This post holds up the rear of a drone's right-hand guard and carries a video antenna. The datum is midway between the four motors, on the main plate's underside: x right, y forward, z up, in mm.

- It stands on the plate's top, z 2.5. An M2 screw comes up at (21.3, -66.3) and reaches z 8.
- The guard's top face starts at x 0.5, z 31.9 and falls to the right at 28°. It is 3.5 thick, with an M2 screw hole 24.7 down the slope at y -66.3.
- The antenna's stem is 3.4 in diameter and 32 long below its cap. Its foot is at (12.5, -53.5, 4); it leans 42° aft and 6° outward, and must pull out by hand.
- In a hard landing the guard presses down with 11 N.
- Used dry; 500 needed a year.

Two jobs meet here: a stiff post under the guard and a springy grip on a leaning stem. One PETG print does both at 500 a year.

The post is 10.5 x 8 mm in plan, and its top is cut to the guard's 28° slope. At 11 N it sees 11 / 84 = 0.13 MPa, so room for the screws sets its size, not strength. Both screws form threads in 1.6 mm pilots. The lower pilot is 6.5 mm deep, 1 mm more than the screw needs.

A 14 mm long socket on a low web points along the antenna. Its bore is 3.3 mm, 0.1 under the stem. A 1.4 mm slit lets the 1.45 mm wall open, so the antenna is held by friction and pulls out without tools. The part prints upright without support, as the socket leans only 42°.

The model, in CadQuery:

```python
"""Rear seat right."""

import math
import cadquery as cq

M2_PILOT = 1.6
SEAT_X, SEAT_Y = 21.3, -66.3
PLATE_T = 2.5
GUARD_T = 3.5
SLOPE = 28
RIDGE_X = 0.5
RIDGE_Z = 31.9
GUARD_REAR_HOLE = (24.7, SEAT_Y)
GUARD_PILOT_DEPTH, SEAT_PILOT_DEPTH = 10, 6.5
SEAT_SPAN_X, SEAT_SPAN_Y = (15, 25.5), (-70, -62)
SEAT_WEB = [(11.3, -56.5), (11.3, -63.5), (17, -63.5), (17, -58)]
STEM_FOOT, STEM_RAKE, STEM_SPLAY, STEM_D, STEM_L = (12.5, -53.5, 4), 42, 6, 3.4, 32
STEM_SOCKET, STEM_SOCKET_D, STEM_GRIP, STEM_SLIT = (5, 19), 6.2, 0.1, 1.4


def slope():
    """The top face of a guard, with its origin on the ridge."""
    return cq.Plane(cq.Location((RIDGE_X, 0, RIDGE_Z), (0, 1, 0), SLOPE))


def under_guard(x):
    return RIDGE_Z - GUARD_T / math.cos(math.radians(SLOPE)) - (x - RIDGE_X) * math.tan(math.radians(SLOPE))


def across(y):
    """The plane (x, z) at y; it faces aft."""
    return cq.Plane.named("XZ", origin=(0, y, 0))


def stem():
    """The foot of a video antenna, z along its stem."""
    return cq.Plane(
        cq.Location(STEM_FOOT, (1, 0, 0), STEM_RAKE) * cq.Location((0, 0, 0), (0, 1, 0), STEM_SPLAY)
    )


(x0, x1), (y0, y1) = SEAT_SPAN_X, SEAT_SPAN_Y

web = (
    cq.Workplane("XY", origin=(0, 0, PLATE_T))
    .polyline(SEAT_WEB)
    .close()
    .extrude(RIDGE_Z)
    .cut(cq.Workplane(stem()).box(100, 100, 100, centered=(True, False, True)))
)
block = (
    cq.Workplane(across(y1))
    .polyline([(x0, PLATE_T), (x1, PLATE_T), (x1, under_guard(x1)), (x0, under_guard(x0))])
    .close()
    .extrude(y1 - y0)
)
socket = (
    cq.Workplane(stem())
    .workplane(offset=STEM_SOCKET[0])
    .circle(STEM_SOCKET_D / 2)
    .extrude(STEM_SOCKET[1] - STEM_SOCKET[0])
)
bore = cq.Workplane(stem()).circle((STEM_D - STEM_GRIP) / 2).extrude(STEM_L)
slit = cq.Workplane(stem()).box(STEM_SLIT, STEM_SOCKET_D, STEM_L, centered=(True, False, False))
guard_pilot = cq.Workplane(slope()).moveTo(*GUARD_REAR_HOLE).circle(M2_PILOT / 2).extrude(-GUARD_PILOT_DEPTH)
seat_pilot = (
    cq.Workplane("XY", origin=(SEAT_X, SEAT_Y, PLATE_T))
    .circle(M2_PILOT / 2)
    .extrude(SEAT_PILOT_DEPTH)
)

result = (
    web.union(block)
    .union(socket)
    .cut(bore.union(slit))
    .cut(guard_pilot)
    .cut(seat_pilot)
)
```
